- Tyre for a driven wheel of a 0.5 kg toy robot that sprints and spins on hard floors and play mats.
- Measured from the wheel's outer face, z 0, with the robot toward −z.
- Hub: hard plastic rim, 60 mm across, from z −1.8 to −8, where it ends in an open edge. A disc 42 mm across stands in front, up to z 0. Six keyways in the rim, evenly spaced, are 3 mm wide and 0.6 mm deep.
- Rolling diameter: 65 mm, which sets the robot's speed.
- The wheel's slot is free from z +1.2 to −10.2.
- Up to 3.1 N of drive at the tread, both ways; up to 150 N down when someone leans on the robot.
- Fitted by hand, no adhesive; it must neither creep round nor come off.
- 200,000 a year.

Grip without marking the floor, and fitting without glue, both call for a soft elastic material. TPE also moulds like the hard plastics and stretches enough to strip its bead off the core.

The bore is 59.7 mm, so the tyre sits on the 60 mm rim with a slight stretch. That alone wouldn't stop it creeping, so six keys, 2.9 mm wide and 4.2 mm long, engage the hub's keyways and carry the drive.

Sideways it is held at both edges. A flange, 1.8 mm thick, covers the front of the rim down to the 42 mm disc and ends flush with it. At the back a bead hooks about 0.4 mm behind the rim's open edge, with a sloped entry so that it snaps over by hand.

The tread is about 2.5 mm thick and the whole tyre 9 mm wide, within the slot. It has 48 cross grooves, 0.5 mm deep, a rounded outer corner and one small dimple in its face.

The model, in CadQuery:

```python
"""Tyre."""

import math
import cadquery as cq

RIB_DRAFT = 0.6
WHEEL_R = 32.5
WHEEL_W = 9
TYRE_T, TYRE_SIDE, TYRE_STRETCH, HUB_FACE_R, TREAD_GROOVES, TYRE_KEYS = 2.5, 1.8, 0.15, 21, 48, 6
DIMPLE_AT = (6, 26)


def slope(angle):
    return math.tan(math.radians(angle))


def ribs(radius, count, x0, x1, width, root, tip, angle=RIB_DRAFT):
    """A ring of drafted blocks with these sizes at their tips, x0 and x1 measured outward from the radius."""
    height = abs(tip - root)
    grow = height * slope(angle)
    return (
        cq.Workplane("XY", origin=(0, 0, root))
        .workplane(invert=tip < root)
        .polarArray(radius + (x0 + x1) / 2, 180 / count, 360, count)
        .rect(x1 - x0 + 2 * grow, width + 2 * grow)
        .extrude(height, taper=angle)
    )


rim, back = WHEEL_R - TYRE_T - TYRE_STRETCH, 1 - WHEEL_W

# a bead at the inner edge keeps it on the hub
tyre = (
    cq.Workplane("XZ")
    .moveTo(HUB_FACE_R, 0)
    .lineTo(HUB_FACE_R, -TYRE_SIDE)
    .lineTo(rim, -TYRE_SIDE)
    .lineTo(rim + 0.05, back)
    .lineTo(rim - 0.4, back)
    .lineTo(rim - 0.4, back - 0.4)
    .lineTo(rim + 0.2, -WHEEL_W)
    .lineTo(WHEEL_R - 0.07, -WHEEL_W)
    .lineTo(WHEEL_R, -TYRE_SIDE)
    .lineTo(WHEEL_R, -1.2)
    .tangentArcPoint((WHEEL_R - 1.2, 0), relative=False)
    .close()
    .revolve(360, (0, 0, 0), (0, 1, 0))
)

grooves = ribs(WHEEL_R, TREAD_GROOVES, -0.5, 1, 1.1, -WHEEL_W, -TYRE_SIDE - 0.5)
keys = ribs(rim, TYRE_KEYS, TYRE_STRETCH - 0.55, 1, 2.9, -TYRE_SIDE, back + 2)
dimple = cq.Solid.makeCone(
    0.9 + 0.6 * slope(15), 0.9, 0.6, cq.Vector(*DIMPLE_AT, 0), cq.Vector(0, 0, -1)
)

result = tyre.cut(grooves).union(keys).cut(cq.Workplane(obj=dimple))
```
